- One quarter of a running flange round an erector ring. Cam followers on both faces keep the ring from moving along its axis.
- It is welded round a rim of 1,390.4 mm outer radius.
- Followers: 90 mm diameter, their treads covering radii 1,400 to 1,435. The gap between a pair can be set from 46.6 to 52.6 mm.
- Fixed brackets begin at radius 1,433, and the flange must pass them.
- Load: 51 kN on one follower, slow rolling, with grit and water about.
- The grinder for the finished ring takes at most 0.5 mm off a face.
- 16 quarters a year.

Contact pressure picks the steel. A 45 mm radius roller on a 30 mm wide track under 51 kN gives √(51,000 × 115,000 / (π × 30 × 45)) = 1,180 MPa. S355 begins to yield under a line contact at about 600 MPa; 450 HB wear steel stands about 2,100. It also resists the grit.

The followers also cross the four welded seams between the quarters. Ordinary weld metal for this steel yields at about 500 MPa, so under a line contact it begins to give at 1.67 × 500 = 835 MPa, too little for 1,180. The last 4 mm of each seam, on both faces, must therefore be laid with hardfacing wire of 450 HB and ground flush with the track. The worst stress lies less than 1 mm deep, well inside that layer.

The flange reaches radius 1,430, which leaves 3 mm to the brackets. The followers start at 1,400, so nearly 10 mm beside the rim stays free for the weld. Each quarter is flame-cut from 50 mm plate and welded warm, since this steel cracks if it cools fast. It goes on after the rim's stress relief, whose heat would soften it.

Both faces are ground on the welded ring, 0.4 mm each, down to 49.2 mm. That lies in the middle of the followers' setting range. If welding pulls the ring out by more than 0.4, the faces won't clean up.

The model, in OpenSCAD:

```openscad
// Thrust flange.

$fn = 720;

GAP = 0.1;  // fit-up gap of a curved seam; the fitter grinds flame-cut edges to it
SKIM = 0.4;
TRACK_R = 1390;
RIM_T = 45;
RIM_IN = TRACK_R + SKIM - RIM_T;
FLANGE_R = 1430;
FLANGE_T = 50 - 2 * SKIM;
QUARTERS = 4;  // the flange is cut in quarters to suit the cutting table

inner = RIM_IN + RIM_T + GAP;
thickness = FLANGE_R - RIM_IN - RIM_T - GAP;
width = FLANGE_T;
angle = 360 / QUARTERS;

module sector(inner, thickness, width, angle) {
    rotate([0, 0, -angle / 2])
        rotate_extrude(angle = angle)
            translate([inner, 0])
                square([thickness, width]);
}

sector(inner, thickness, width, angle);
```
